- Left-hand guide for a laptop shelf that slides back over the rear wall of a case and must not tip off.
- Datum: the running face on top, at the middle of the case's length.
- It sits on the edge of an upright 8 mm plywood panel, whose top is 6 mm below the running face. The panel has holes for 4.8 mm rivets 199 mm in front and 233 mm behind, 12.5 mm down.
- The shelf's plastic slider has a neck 3.2 mm wide and a head 6.8 mm wide. The head lies between 1.9 and 4.1 mm below the running face. It needs 0.8 mm of sideways freedom each way.
- In front, a trim begins at 208 mm and falls away at 27 degrees.
- Behind, the lid's rim comes down at 250.5 mm.
- Shelf fully back: 47 N down at the rear end, and 26 N up 87 mm further forward.
- 3,000 a year; up to 40 °C.

The rail must hold the slider down as well as carry it, so its top is a T-slot. Extrusion gives that slot and the grip on the panel in one section, in anodised 6063.

The slider's sizes plus 0.8 mm a side make the mouth 4.8 mm and the slot 8.4. With the slider centred, its head hooks 1.0 mm under each lip. The lips are 1.5 mm thick, which leaves 0.4 mm over the head, and the slot's floor at 4.5 mm leaves 0.4 below it. So the 26 N upward pull reaches the lips before the shelf can tip far.

Below a 1.5 mm web, two legs grip the panel down to 23 mm, with 5.0 mm holes for the rivets.

The front end is cut at 13.5 degrees, half the trim's slope, so the two cut ends lie flat on each other. The rear end is square at 246 mm, 4.5 mm clear of the lid. At the running face the rail is 454 mm long.

The model, in FreeCAD:

```python
"""Left rail."""

from math import radians, tan

import FreeCAD as App
import Part
from FreeCAD import Vector

PLY = 8
WALL = 1.5
FLUTE_W = 2.4
FLUTE_DEEP = 0.25
FLUTE_PITCH = 7
TRACK_LEG = 23
SLOT = PLY + 0.4
GROOVE_H = 4.5
TRACK_MOUTH = 4.8
GROOVE_BACK = GROOVE_H + WALL
T_SLOT = [(-GROOVE_H, SLOT / 2), (-WALL, SLOT / 2), (-WALL, TRACK_MOUTH / 2), (0, TRACK_MOUTH / 2)]
RIVET_HOLE = 5
RIM_RIVET = 12.5
TRACK_END = 246
TRACK_RIVETS = (-199, 233)
NOSE_ANGLE = 27
SHELF_FRONT = -208


def flutes(start, end, face):
    """The outline of a fluted face, as pairs of (along, out), from start down to end."""
    count = round((start - end) / FLUTE_PITCH)
    middles = [start + (end - start) * n / count for n in range(1, count)]
    return [p for m in middles for p in [(m + FLUTE_W / 2, face), (m, face - FLUTE_DEEP), (m - FLUTE_W / 2, face)]]


def prism(points, along):
    """A closed outline, extruded."""
    return Part.Face(Part.makePolygon(points + points[:1])).extrude(along)


# A channel that grips a panel's edge
outside = PLY / 2 + WALL
half = [
    *T_SLOT,
    (0, outside),
    *flutes(0, -TRACK_LEG, outside),
    (-TRACK_LEG, outside),
    (-TRACK_LEG, SLOT / 2),
    (-GROOVE_BACK, SLOT / 2),
]
section = [(y, z - PLY / 2) for y, z in half] + [(y, -z - PLY / 2) for y, z in reversed(half)]

bar = prism([Vector(SHELF_FRONT, y, z) for y, z in section], Vector(TRACK_END - SHELF_FRONT, 0, 0))

# The mitre at the front end
reach = 2 * TRACK_LEG
mitre = prism(
    [
        Vector(SHELF_FRONT, 0, -2 * PLY),
        Vector(SHELF_FRONT, -reach, -2 * PLY),
        Vector(SHELF_FRONT + reach * tan(radians(NOSE_ANGLE / 2)), -reach, -2 * PLY),
    ],
    Vector(0, 0, 4 * PLY),
)

# Rivet holes along z, through both legs
rivets = [
    Part.makeCylinder(RIVET_HOLE / 2, 4 * PLY, Vector(x, -RIM_RIVET, -2 * PLY))
    for x in TRACK_RIVETS
]

result = bar.cut(mitre).cut(rivets)
Part.show(result)
```
